The main shaft of a circuit breaker is a bright hexagon bar, 29.87 to 30.00 mm across flats. It turns in round holes of 42 mm in four steel plates: two are 4 mm thick, two 8 mm. Design the journal that fits the shaft to such a hole, 8,000 a year.

At each switching the shaft swings 9.4 degrees in 50 ms. With the breaker closed, the most heavily loaded journal, in a 4 mm plate, bears 8.5 kN. The journals must also keep the shaft from moving endwise, each against one face of its plate, where 40 mm of the shaft is free. They work indoors, are greased once, at assembly, and should outlast the breaker. The shaft is pushed through them from its end.

A hexagon can't run in a round hole, so the journal turns with the shaft and wears on its outside. Bronze CuSn12 runs well on steel plate with little grease. It comes as hollow bar, which saves drilling; the outside is turned and the hexagon broached.

The spigot is 41.94 mm in diameter and reaches 4 mm into the plate. There 8.5 kN gives 8,500 / (42 x 4) = 51 MPa. That is high for bronze, but the shaft swings only 9.4 degrees at a time.

A 50 mm collar, 21 mm long, runs against the plate's face. A 6 mm cross hole in it takes a pin that fixes it endwise. The hexagon is 30.04 mm wide, so that the largest bar slides in. Round reliefs in its corners leave a wall of 3.4 mm in the spigot.

The part in build123d (millimetres):

```python
"""Shaft journal. Turns in the plate that lies below x = 0."""

import math
from build123d import *

CASE_T = 4
MAIN_FLATS = 30
HUB_D = 50
JOURNAL_D = 42
JOURNAL_PIN = 14
SEAT_FLATS, SEAT_RELIEF = MAIN_FLATS + 0.04, 1.5
X, Y, Z = Vector(1, 0, 0), Vector(0, 1, 0), Vector(0, 0, 1)
CUT = Mode.SUBTRACT
PLANES = {"x": (Plane.YZ, X), "y": (Plane.XZ, Y), "z": (Plane.XY, Z)}


def raise_sketch(sketch, axis, start, end, mode=Mode.ADD, draft=0):
    plane, way = PLANES[axis]
    way_out = way * math.copysign(1, end - start)
    faces = (Pos(way * start) * (plane * sketch)).faces()
    extrude(Sketch([f if f.normal_at().dot(way_out) > 0 else -f for f in faces]), amount=abs(end - start), dir=way_out, taper=draft, mode=mode)


def outline(corners):
    """A polygon; a third number rounds that corner."""
    with BuildSketch(mode=Mode.PRIVATE) as sketch:
        with BuildLine():
            Polyline([c[:2] for c in corners], close=True)
        make_face()
        for u, v, radius in (c for c in corners if len(c) == 3):
            fillet(sketch.vertices().sort_by_distance((u, v, 0))[0], radius)
    return sketch.sketch


def rod(axis, d, start, end, centres=((0, 0),), mode=Mode.ADD, draft=0):
    with BuildSketch(mode=Mode.PRIVATE) as sketch, Locations(*centres):
        Circle(d / 2)
    raise_sketch(sketch.sketch, axis, start, end, mode, draft)


def bore(axis, d, start, end, centres=((0, 0),)):
    rod(axis, d, start, end, centres, CUT)


def hexagon(axis, flats, start, end, centres=((0, 0),), mode=Mode.ADD, turn=30):
    with BuildSketch(mode=Mode.PRIVATE) as sketch, Locations(*centres):
        RegularPolygon(flats / 2, 6, major_radius=False, rotation=turn)
    raise_sketch(sketch.sketch, axis, start, end, mode)


def turned(axis, profile, mode=Mode.ADD):
    """Revolves a profile of (radius, place along the axis)."""
    plane, line = {"x": (Plane.YX, Axis.X), "y": (Plane.XY, Axis.Y), "z": (Plane.XZ, Axis.Z)}[axis]
    revolve(plane * outline(profile), line, mode=mode)


def polar(radius, degrees):
    return radius * math.cos(math.radians(degrees)), radius * math.sin(math.radians(degrees))


def shaft_seat(start, end, pin):
    """The broached hexagon, with a round relief in each corner, takes the torque; the pin only keeps the hub in its place."""
    hexagon("x", SEAT_FLATS, start, end, mode=CUT, turn=0)
    bore("x", 2 * SEAT_RELIEF, start, end, [polar(SEAT_FLATS / math.sqrt(3) + 0.2 - SEAT_RELIEF, 60 * k) for k in range(6)])
    bore("z", 6, -HUB_D / 2, HUB_D / 2, [(pin, 0)])


r = JOURNAL_D / 2 - 0.03
with BuildPart() as journal:
    turned("x", [(0, -CASE_T), (r, -CASE_T), (r, 0.1), (HUB_D / 2, 0.1), (HUB_D / 2, JOURNAL_PIN + 7), (0, JOURNAL_PIN + 7)])
    shaft_seat(-CASE_T, JOURNAL_PIN + 7, JOURNAL_PIN)

result = journal.part
```
